A robot's column must turn ±185° and then be stopped, by a pin that hangs from it at 325 mm radius and pushes a sliding block against a buffer. Measured down from a machined face on the iron column, the metal is 55 mm thick, the block's nose lies from 60 to 86 mm, and fixed parts begin at 83 mm; the nose is 30 mm wide and slides 66 mm each way from the middle, an electrical box later covers the face, and the push reaches 63 kN. One is needed for each of 400 robots a year.

The range limits the pin's width. With a 40 mm end, the pin stops 66 − 15 − 20 = 31 mm past the middle, which is 5.5° at 325 mm radius. A 50 mm end would give only 4.6°, short of the 5° needed.

The end reaches 80 mm down, so it overlaps the nose by 20 mm and clears the fixed parts by 3 mm. The push acts 17 mm below the shank: 63,000 × 17 / 6,280 mm³ is 170 MPa. Steel 42CrMo4 at 36 HRC takes that easily.

The iron around it is weaker, so the shank is thicker than the end, 58 mm across, and grips over 48 mm. It is ground 0.04 mm oversize and pressed in from above until a 64 mm head seats in a recess. The head's top lies 0.5 mm below the face, so the box sits flat and keeps the pin from working upward. A short cone eases the step between shank and end.

CAD program (OpenSCAD, mm):

```openscad
// A1 stop pin. Pressed in from above up to its head, which the resolver box covers. 63 kN bend it with 170 MPa, and press on the edge of its 48 mm of grip with 140.

$fn = 192;

LEAD = 0.5;  // lead-in chamfer
TIGHT = 0.02;  // of a light press fit
DOG_D = 40;
DOG_SHANK = 58;
DOG_HEAD = 64;
DOG_HEAD_H = 4;
DOG_IN = 53;
DOG_L = 80;

module dog_profile() {
    r = (DOG_SHANK + 2 * TIGHT) / 2;
    polygon([
        [0, -DOG_L],
        [DOG_D / 2 - 1, -DOG_L],
        [DOG_D / 2, 1 - DOG_L],
        [DOG_D / 2, -DOG_IN - 3],
        [DOG_D / 2 + 3, -DOG_IN],
        [r - 1, -DOG_IN],
        [r, 1 - DOG_IN],
        [r, -DOG_HEAD_H],
        [DOG_HEAD / 2, -DOG_HEAD_H],
        [DOG_HEAD / 2, -LEAD],
        [0, -LEAD]
    ]);
}

rotate_extrude() dog_profile();
```
